This barrel holds the ram of a compact oil cylinder. All positions are from its front face.

- Yearly need: 3,000.
- In front, a gland spigot of 62.92 mm enters 4 mm. A stop sleeve of 62.8 mm fills 4 to 31.
- The ram's 60.5 mm collar moves between 31 and 60. Its 50 mm head follows, with a wear ring from 64 and a lip seal between 71 and 91.5 (51.2 mm across when free).
- A flag on the collar, 18 mm wide, sticks out sideways and sweeps 31.5 to 60.
- A 3 mm dowel on the flag's side, at radius 35.5, enters 5 mm.
- Behind, a cover face stands at 70, with a 63 mm bore. An O-ring in that bore, at 75 to 78.15, seals on the barrel's outside. A 50 mm plug seals at 95.5 to 100; its 58 mm rim starts at 104.
- Eight M8 bolts at radius 45.5 clamp with 100 kN.
- Oil behind the ram seal reaches 234 bar, 391 in a fault.

Only the length behind the ram seal sees pressure, so the flag's window can go through the dry part. I turn the barrel from seamless S355 tube with all bores in one chucking, then hone the 50 mm bore for the seal.

The pressurised end is 62.92 mm outside, a 6.5 mm wall. At 391 bar its hoop stress is 39.1 × 4.43 = 173 MPa. The window, 19 mm wide from 28 to 60.5, gives the flag 0.5 mm a side. The clamp load makes an average of 66 MPa beside it.

Both ends of the 50 mm bore open to 52 mm, wider than the free seals, so no edge cuts them at assembly. The barrel ends at 103.7, 0.3 mm short of the plug's rim. Its shoulder at 70 therefore seats on the cover. The outside is zinc plated.

The model, in build123d:

```python
"""Oil barrel."""

from math import radians, tan
from build123d import *

FIT = 0.04  # comes off the radius of the rear spigot, so that it enters the cover's bore
EDGE, LEAD = 0.5, 1  # broken edges; lead-ins for O-rings
STROKE = 13
OIL_BORE = 50
FLANGE_T = 24
REGISTER_D = 63
DOWEL_R = 35.5
DOWEL_HOLE = 3.2
DOWEL_DEEP = 5.5
BARREL_D = 78
GLAND_L = 20
PILOT_D = REGISTER_D - 2 * FIT
GLAND_SPIGOT = 4
BARREL_L = 70
CHAMBER_D, CHAMBER_L, SEAL_LEAD, HOUSING_LEAD = 61, 61, 3, 2
WINDOW, WINDOW_W, WINDOW_R = (28, 60.5), 19, 3.5  # for the flag
RAM_OUT = 8
COLLAR = (96, 112)
COVER_FLOOR = 36
HOUSING_RIM = 2
HOUSING_PLAY = 0.3
X_BARREL = FLANGE_T + GLAND_L
X_COLLAR = COLLAR[0] - RAM_OUT
BARREL_SPIGOT = COVER_FLOOR - HOUSING_RIM - HOUSING_PLAY
SLEEVE_L = X_COLLAR - STROKE - X_BARREL - GLAND_SPIGOT
SLEEVE_SEAT = GLAND_SPIGOT + SLEEVE_L + 0.2
Z = Vector(0, 0, 1)


def facing(point, out, x_dir=None):
    return Location(Plane(point, x_dir=x_dir, z_dir=out))


def boss(d, z0, z1, mode=Mode.ADD):
    with Locations((0, 0, (z0 + z1) / 2)):
        Cylinder(d / 2, abs(z1 - z0), mode=mode)


def bore(d, z0, z1):
    boss(d, z0, z1, Mode.SUBTRACT)


def turned(*points, mode=Mode.ADD):
    """A half section of (diameter, z), revolved."""
    with BuildSketch(Plane.XZ) as half:
        Polygon(*[(d / 2, z) for d, z in points], align=None)
    revolve(half.sketch, Axis.Z, mode=mode)


def rims(*circles):
    """The round edges about the axis at these (diameter, z)."""
    return [e for e in edges().filter_by(GeomType.CIRCLE) for d, z in circles
            if abs(e.radius - d / 2) < 0.001 and (e.arc_center - Z * z).length < 0.001]


def drill_point(d):
    return d / 2 / tan(radians(59))


def drilled(d, deep):
    bore(d, -deep, 0)
    with Locations((0, 0, -deep - drill_point(d) / 2)):
        Cone(0, d / 2, drill_point(d), mode=Mode.SUBTRACT)


end = BARREL_L + BARREL_SPIGOT
with BuildPart() as barrel:
    boss(BARREL_D, 0, BARREL_L)
    boss(PILOT_D, BARREL_L, end)
    bore(OIL_BORE, 0, end)
    bore(CHAMBER_D, 0, CHAMBER_L)
    bore(REGISTER_D, 0, SLEEVE_SEAT)
    turned((0, CHAMBER_L), (OIL_BORE + 2 * LEAD, CHAMBER_L), (OIL_BORE, CHAMBER_L + SEAL_LEAD), mode=Mode.SUBTRACT)
    turned((0, end), (OIL_BORE + 2 * LEAD, end), (OIL_BORE, end - HOUSING_LEAD), mode=Mode.SUBTRACT)
    chamfer(rims((REGISTER_D, 0)), EDGE)
    chamfer(rims((PILOT_D, end)), LEAD)
    with Locations(facing((DOWEL_R, 0, 0), -Z)):
        drilled(DOWEL_HOLE, DOWEL_DEEP)
    with BuildSketch(Plane.YZ):
        with Locations((0, sum(WINDOW) / 2)):
            RectangleRounded(WINDOW_W, WINDOW[1] - WINDOW[0], WINDOW_R)
    extrude(amount=BARREL_D, mode=Mode.SUBTRACT)

result = barrel.part
```
